- This frame stands at the rear end of a cargo drone's hold and ties the thin belly shell to the deck above it.
- Datum: centreline x = 0, deck's middle plane z = 0; the frame stands at y = -145 mm.
- Deck: 4 mm thick, with slots of 14.3 x 4.3 mm at x = ±50.
- Belly shell: its inside here is a rounded section, about 74 mm half wide at the deck and 101 mm deep. The frame is glued to it all round.
- A catch block, 38 mm wide and 44 mm long, is glued to the frame's rear face at the bottom of the belly, and to the belly itself, at its rear end on a strip of 38 x 4 mm. Its bolt carries one end of the cargo pan at about y = -127: about 50 N downward at 3 g, with 3 kg of cargo.
- The removable pan reaches back to y = -131.5.
- Dry interior; mass matters.
- 200 a year.

A flat frame with a curved edge is laser work, and 4 mm birch plywood glues well to both the deck and the shell. It needs no tool and no finish.

Two tabs of 14 x 4 mm enter the deck's slots, so the frame stands square and in place while the glue sets. The outline follows the shell's inside, less a bond line of 0.2 mm. Because the hull narrows toward the tail, I take the outline at the frame's narrower rear face; the square-cut edge then never pushes the shell out.

The middle carries nothing, so I cut it away and leave a band of 12 mm, with 2 mm radii in the window's corners. The band is also high enough for the catch block: the joint is about 38 x 10 mm, and 50 N on it gives 0.13 MPa in shear. But the bolt bears 20 mm ahead of the joint, and this moment of 1 N m would pull at the joint's lower edge with 1.6 MPa if the joint stood alone. So the block's bond to the belly must not be left out: at its rear end, 42 mm behind the joint, 24 N hold the moment, which is 0.16 MPa on the strip there. They pull the block down as the pan does, so the joint then bears 74 N, or 0.19 MPa in shear. At y = -143 the front face stays 11 mm clear of the pan.

CAD program (build123d, mm):

```python
"""Rear bay frame, lying flat: x = 0 is the centreline, y = 0 the deck's middle plane, y runs down into the belly, and z = 0 is the middle of the frame's thickness."""

import math
from bisect import bisect
from functools import cache
from build123d import *

GLUE = 0.15  # bond line
SLOT_PLAY = 0.3  # of a tab in its slot
HULL = (  # y, half width, back, belly, fullness
    (-965, 32, 32, 32, 2), (-840, 33, 33, 33, 2.05), (-710, 34, 35, 35, 2.1), (-580, 36, 38, 38, 2.15),
    (-450, 42, 46, 46, 2.2), (-330, 52, 60, 64, 2.3), (-215, 66, 76, 88, 2.4), (-100, 81, 89, 112, 2.5),
    (30, 97, 97, 128, 2.5), (150, 108, 99, 131, 2.5), (260, 111, 96, 126, 2.5), (360, 106, 86, 110, 2.4),
    (450, 91, 68, 86, 2.3), (495, 76, 55, 68, 2.2), (535, 56, 40, 47, 2.1), (565, 34, 25, 28, 2), (597, 7, 7, 7, 2))
SHELL = 1.2
LEAN = math.tan(math.radians(2))  # draft of the shells at their parting
LINING = SHELL + GLUE  # what lies inside a shell stands this far under its outside
PLY, TAB = 4, 14
DECK = PLY / 2  # from the deck's middle plane to its faces; the frame's upper edge meets the lower one
BAY_FRAME_Y = 145
FRAME_BAND = 12
BAY_TABS = (-50, 50)
FLOOR_TOP = -72
FLOOR_TABS = (-40, 0, 40)
KEEL_TENONS, KEEL_POST = (-91, -111), 16  # only for a frame that carries keels; this one has none
CUT = Mode.SUBTRACT


def spaced(a, b, step):
    count = max(math.ceil(abs(b - a) / step), 3)
    return [a + (b - a) * k / count for k in range(count + 1)]


@cache
def curvatures(rows, column):
    """Second derivatives of the natural spline through one column of a table."""
    steps = [b[0] - a[0] for a, b in zip(rows, rows[1:])]
    slopes = [(b[column] - a[column]) / h for a, b, h in zip(rows, rows[1:], steps)]
    factor, rest = [0], [0]
    for k in range(1, len(steps)):
        pivot = 2 * (steps[k - 1] + steps[k]) - steps[k - 1] * factor[-1]
        rest.append((6 * (slopes[k] - slopes[k - 1]) - steps[k - 1] * rest[-1]) / pivot)
        factor.append(steps[k] / pivot)
    out = [0]
    for f, r in zip(factor[::-1], rest[::-1]):
        out.insert(0, r - f * out[0])
    return out


def faired(rows, column, at):
    k = min(max(bisect([row[0] for row in rows], at) - 1, 0), len(rows) - 2)
    h, bend = rows[k + 1][0] - rows[k][0], curvatures(rows, column)
    b = (at - rows[k][0]) / h
    a = 1 - b
    return a * rows[k][column] + b * rows[k + 1][column] + ((a ** 3 - a) * bend[k] + (b ** 3 - b) * bend[k + 1]) * h * h / 6


def surface_point(rows, y, angle):
    """The point of a body at y, at an angle round it from +x."""
    c, s = math.cos(math.radians(angle)), math.sin(math.radians(angle))
    wide, up, down, n = (faired(rows, k, y) for k in (1, 2, 3, 4 if s > 0 else -1))
    r = (abs(c) ** n + abs(s) ** n) ** (-1 / n)
    z = (up if s > 0 else down) * r * s
    return Vector((wide - LEAN * abs(z)) * r * c, y, z)


def outward(rows, y, angle):
    ahead = surface_point(rows, y + 0.5, angle) - surface_point(rows, y - 0.5, angle)
    return ahead.cross(surface_point(rows, y, angle + 0.5) - surface_point(rows, y, angle - 0.5)).normalized()


def skin_point(rows, y, angle, inset=0):
    """The point on the same ray that lies inset under the surface."""
    p = surface_point(rows, y, angle)
    ray = Vector(p.X, 0, p.Z)
    return p - ray * (inset / ray.dot(outward(rows, y, angle))) if inset else p


def skin_arc(rows, y, half, inset=0, rim=0):
    """The upper (half = 1) or lower (-1) outline at y, from +x to -x; it ends rim short of the datum."""
    points = [skin_point(rows, y, half * angle, inset) for angle in spaced(0, 180, 10)]
    for k in (0, -1):
        points[k] = Vector(points[k].X, y, half * rim)
    return points


def frame_outline(y, half, inset, foot):
    """Half a section of the hull as a flat sketch that stands on its y = foot."""
    narrow = min((y - PLY / 2, y + PLY / 2), key=lambda s: faired(HULL, 1, s))
    points = [(p.X, abs(p.Z)) for p in skin_arc(HULL, narrow, half, inset + 0.05)]
    with BuildSketch() as outline:
        with BuildLine():
            Spline(*points)
            Line(points[-1], points[0])
        make_face()
        Rectangle(400, 2 * foot, mode=CUT)
    return outline.sketch


y = -BAY_FRAME_Y
half = -1
tabs = BAY_TABS
band = FRAME_BAND
floor = False
keels = ()

with BuildSketch() as window:
    add(frame_outline(y, half, LINING + band, DECK + band))
    if floor:
        with Locations((0, PLY / 2 - FLOOR_TOP)):
            Rectangle(400, PLY + 16, mode=CUT)
        for x in keels:
            with Locations((x, -FLOOR_TOP)):
                Rectangle(KEEL_POST, 100, align=(Align.CENTER, Align.MIN), mode=CUT)
        add([face for face in window.faces() if face.area < 1500], mode=CUT)
    fillet(window.vertices(), 2)
with BuildPart() as part:
    with BuildSketch():
        add(frame_outline(y, half, LINING, DECK))
        add(window.sketch, mode=CUT)
        with Locations(*[(x, 0) for x in tabs]):
            Rectangle(TAB, PLY)
        if floor:
            with Locations(*[(x, PLY / 2 - FLOOR_TOP) for x in FLOOR_TABS]):
                Rectangle(TAB + SLOT_PLAY, PLY + SLOT_PLAY, mode=CUT)
        for x in keels:
            with Locations(*[(x, -z) for z in KEEL_TENONS]):
                Rectangle(PLY + SLOT_PLAY, TAB + SLOT_PLAY, mode=CUT)
    extrude(amount=PLY / 2, both=True)

result = part.part
```
